Two arms close over a patient's knee and meet face to face. This part stands out of one face and lines the arms up, so that a coil housing can slide across the joint.

- Its own arm: a round seat, 11 mm in diameter and 3 mm deep, with an M4 thread at its centre to 22 mm below the face.
- The other arm: a slot 11 mm wide, 18.5 mm long and 7 mm deep. Its mouth has a round 45° chamfer, 16 mm in diameter, at the slot's middle. The slot is long in the direction in which the arm swings.
- Alignment across the slot: within 0.1 mm of play.
- Side load across the slot: 100 N.
- It is bumped at each closing and must be replaceable.
- Non-magnetic; 10 a year.

A plain round peg is enough, because the slot already gives way in the direction of swing. I turn it from acetal rod to 10.9 mm, which leaves 0.1 mm of play across the slot and lets it drop into its seat.

It is 9.35 mm long: 3 mm in the seat and 6.35 mm proud, so it never touches the bottom of the 7 mm slot. The slot's chamfer takes the first 2.5 mm, and after the peg's own 0.4 mm chamfer some 3.4 mm still lies between straight walls. With the wide mouth, the peg finds its way from almost 3 mm off line if both arms close together and it comes in at the slot's middle. If the other arm is already shut, the peg's arc brings it in 3.8 mm towards the slot's end, partly beyond the round chamfer, and it finds its way from just under 0.5 mm. That is too little. The arms' end play at their hinges, 0.15 mm each way, can put the two 0.3 mm off line. Each arm is also braced to a twin 254 mm along the knee, and the hinge pins are 0.1 mm loose in the arms and again in their plates. So one end can sit 0.2 mm higher than the other, which is 0.17 mm at the peg, 221 mm above the hinges. With both pairs that makes up to 0.65 mm, and the peg can land on the slot's edge.

The peg's chamfer must therefore grow from 0.4 to 1 mm. It then finds its way from about 1.2 mm even there, some 2.8 mm still lies between straight walls, and a rim of 0.25 mm is left round the countersink. Until then, close both arms together.

An M4 countersunk screw through the middle holds it, flush with the tip, and makes it replaceable. At the arm's face, 100 N bends the bored peg with under 4 MPa.

CAD program (CadQuery, mm):

```python
"""Peg. It stands on its foot: z = 0 is the bottom of the seat, 3 mm below the arm's face, and the tip is up."""

import cadquery as cq

IN = 25.4
END_CHAMFER = 0.4
M4_CLEAR = 4.5
M4_SINK = 8.4
PEG_D = 10.9
PEG_L = 0.25 * IN
PEG_SEAT = 3

result = (
    cq.Workplane("XY")
    .circle(PEG_D / 2)
    .extrude(PEG_SEAT + PEG_L)
    .faces(">Z")
    .edges()
    .chamfer(END_CHAMFER)
    .faces(">Z")
    .workplane()
    .cskHole(M4_CLEAR, M4_SINK, 90)
)
```
